- Links a wheel's steering arm to the steering column or, at the rear, to a fixed bracket, and sets that wheel's toe.
- 40 a year.
- The ball centres at its two ends lie 449 mm apart.
- Both ball ends are bought, with M12 threads: right-hand inside, left-hand outside. Each body ends 52 mm from its ball, and its thread runs on to 18 mm from the ball.
- A 6 mm thin nut locks each end.
- Load: 1 kN, push or pull. The steering arm is 85 mm long.
- Toe must be adjustable in place with ordinary spanners.
- Works in mud beside the wheel.

Opposite threads at the two ends mean that turning the rod changes its length without taking a joint apart. One turn moves the balls by 2 × 1.75 = 3.5 mm. The rod runs aslant to the 85 mm arm and acts on a lever of 80 mm, so that is about 2.5° of toe.

The rod is plain 12 mm bright bar in C45, so turning is only chamfers and threads. At 405 mm long, each tip stops 22 mm from its ball. That gives 30 mm of thread in each end and 4 mm spare for adjustment.

Buckling decides the diameter. Taken at the thread's 9.9 mm root over the full 449 mm, the rod carries π² × 205 000 × 470 / 449² = 4.7 kN, against 1 kN.

Two flats, 10 mm across and 20 mm long, take the spanner. They are centred 80 mm from the outer end, clear of the lock nut. Black oxide leaves the threads their fit, but alone it soon rusts in mud, and seized threads would stop the toe from being set. So the threads are greased before the rod is fitted, and the rod and its lock nuts are coated with wax once the toe is set, and again after each adjustment.

CAD program (build123d, mm):

```python
"""Tie rod. M12, right-handed at z = 0 and left-handed at the far end: a spanner on its flats sets the toe."""

from build123d import *

TYRE_D = 610
AXLE_Z = TYRE_D / 2
KINGPIN_X = 420
STEER_ARM, STEER_OUTSET, STEER_ARM_T = 85, 10, 16
COLUMN_Y, PITMAN, PITMAN_SPREAD, PITMAN_Z, PITMAN_T = 300, 100, 22, 450, 10
ROD_BALL = 20
ROD_NOSE = 22
ROD_FLATS = (10, 20, 80)
CUT = Mode.SUBTRACT


def outline(points, plane=Plane.XZ):
    """A closed sketch. A point's third number is its corner: a radius, or a chamfer if negative."""
    with BuildSketch(plane) as sketch:
        Polygon(*[p[:2] for p in points], align=None)
        for u, v, *corner in points:
            if corner and corner[0]:
                vertex = sketch.vertices().sort_by_distance((u, v, 0))[0]
                (fillet if corner[0] > 0 else chamfer)(vertex, abs(corner[0]))
    return sketch.sketch


ROD_INNER = Vector(PITMAN_SPREAD, COLUMN_Y - PITMAN, PITMAN_Z + PITMAN_T + ROD_BALL)
ROD_OUTER = Vector(KINGPIN_X + STEER_OUTSET, STEER_ARM, AXLE_Z + STEER_ARM_T / 2 + ROD_BALL)
TIE_ROD_L = round((ROD_OUTER - ROD_INNER).length - 2 * ROD_NOSE)

# Black oxide. Grease the threads before fitting; wax the rod and its lock nuts once the toe is set, and after each adjustment.
flats, length, back = ROD_FLATS
with BuildPart() as part:
    revolve(outline([(0, 0), (6, 0, -1), (6, TIE_ROD_L, -1), (0, TIE_ROD_L)]), Axis.Z)
    with Locations(*[(side * (flats / 2 + 2), 0, TIE_ROD_L - back) for side in (-1, 1)]):
        Box(4, 14, length, mode=CUT)

result = part.part
```
